- The tail boom of a 22 kg unmanned helicopter; a drive shaft turns inside it.
- Datum: its front end. An end plug enters each end: 22.8 mm across, with a 2 mm flange that stops on the boom. The flanges' inner faces are 1,155 mm apart.
- Two 25 mm clamps, 10 mm wide, hold it at 16.5 and 52 mm. Other 25 mm clamps sit further back.
- M3 screws key the plugs, 16.5 mm from each end: one from below at the front, one from above and one from below at the rear.
- The tail rotor pushes sideways with up to 24 N, 1,174 mm from the datum. Don't count on the struts.
- Sun, dust and exhaust film.
- 60 a year.

Clamps and plugs ask for a round tube of 25 mm outside and about 23 mm inside, so the question is whether a 1 mm wall is enough. The side push acts 1,117 mm behind the rear face of the second clamp: 24 × 1.117 = 26.8 N m. On a section modulus of 435 mm³ that is 62 MPa, well under the yield of 6063-T6.

That alloy is sold as drawn tube in this size, so the boom is only sawn to 1,155 mm and drilled. It weighs about 0.24 kg. Steel tube of the same size would weigh nearly three times as much, at the worst end of the aircraft.

Three 3.4 mm holes take the key screws. They lie where bending is small, and a jig sets them to the ends, because the plugs place the gears. Black anodising protects the surface.

The model, in build123d:

```python
"""Boom. Its front end lies on z = 0, +z runs aft and +x is up."""

from collections import namedtuple
from build123d import *

X = Vector(1, 0, 0)
Z = Vector(0, 0, 1)
PITCH_OF = {2: 0.4, 2.5: 0.45, 3: 0.5, 4: 0.7, 5: 0.8, 6: 1, 8: 1.25, 10: 1.5}  # ISO 261 coarse
CLEAR = {3: 3.4, 4: 4.5, 5: 5.5}  # ISO 273 medium
SUNK_HEAD = 6.7  # ISO 10642 M3
LEAD_IN = 0.3
TAIL_MODULE, TAIL_TEETH, TAIL_PINION_TEETH = 1, 128, 26  # the tail rotor turns 4.92 times as fast as the mast, 6,650 rpm
TAIL_PINION_X = -TAIL_MODULE * (TAIL_TEETH + TAIL_PINION_TEETH) / 2
MITRE_BACK = 16
SHIM_T = 1
BOOM_D = 25
BOOM_WALL = 1
TAIL_X = -1270
PLUG_FLANGE = 2
PLUG_KEY = 18.5
PLUG_X = (TAIL_PINION_X - MITRE_BACK - SHIM_T, TAIL_X + MITRE_BACK + SHIM_T)
BOOM_L = PLUG_X[0] - PLUG_X[1] - 2 * PLUG_FLANGE
Drilled = namedtuple("Drilled", "kind d at along depth through")


def plain(d, at, along, depth, through=True):
    return Drilled("drill", d, Vector(at), Vector(along), depth, through)


def place(at, z=Z, x=None):
    return Plane(Vector(at), x_dir=x, z_dir=Vector(z)).location


def half_section(*corners, edge=LEAD_IN, sharp=0):
    """The section of a turned part from (diameter, z) corners, with its square outside corners broken, but for those on the diameter that stays sharp."""
    points = [Vector(d / 2, 0, z) for d, z in corners]
    ring = list(zip(points[-1:] + points, points, points[1:] + points[:1]))
    sense, outline = sum(p.cross(q).Y for _, p, q in ring), []
    for before, p, after in ring:
        a, b = (p - before).normalized(), (after - p).normalized()
        broken = edge and 2 * p.X not in (0, sharp) and abs(a.dot(b)) < 0.01 and a.cross(b).Y * sense > 0 and min((p - before).length, (after - p).length) > 2.9 * edge
        outline += [p - a * edge, p + b * edge] if broken else [p]
    return Face(Wire.make_polygon(outline))


def ring_section(bore, outside, length, edge=LEAD_IN):
    return half_section((bore, 0), (outside, 0), (outside, length), (bore, length), edge=edge)


def drill(holes):
    """Cuts a list of holes into the part in hand. Blind ones end in the drill's point."""
    cutters = []
    for kind, d, at, along, depth, through in holes:
        core = d - PITCH_OF[d] if kind == "tap" else d
        deep = depth + (3 * PITCH_OF[d] if kind == "tap" else 1 if kind == "ream" else 0)
        sink = {"seat": LEAD_IN, "sunk": (SUNK_HEAD - d) / 2}.get(kind)
        mouth = [(0, -0.5), (d + 2 * sink, -0.5), (d + 2 * sink, 0), (d, sink)] if sink else [(0, -0.05), (d, -0.05)]
        end = [(0, depth)] if through or kind == "seat" else [(core, depth)] * (core < d) + [(core, deep), (0, deep + 0.18 * core)]
        cutters.append(place(at, along) * Solid.revolve(half_section(*mouth, *[(d, depth)] * (end[0][0] != d), *end, edge=0), 360, Axis.Z))
    add(cutters, mode=Mode.SUBTRACT)


BOOM_KEY = PLUG_KEY - PLUG_FLANGE
BOOM_HOLES = [plain(CLEAR[3], (s * BOOM_D / 2, 0, z), -s * X, 3) for z, s in ((BOOM_KEY, -1), (BOOM_L - BOOM_KEY, 1), (BOOM_L - BOOM_KEY, -1))]
d = BOOM_D
wall = BOOM_WALL
length = BOOM_L
holes = BOOM_HOLES

with BuildPart() as cut:
    revolve(ring_section(d - 2 * wall, d, length, edge=0), Axis.Z)
    if holes:
        drill(holes)

result = cut.part
```
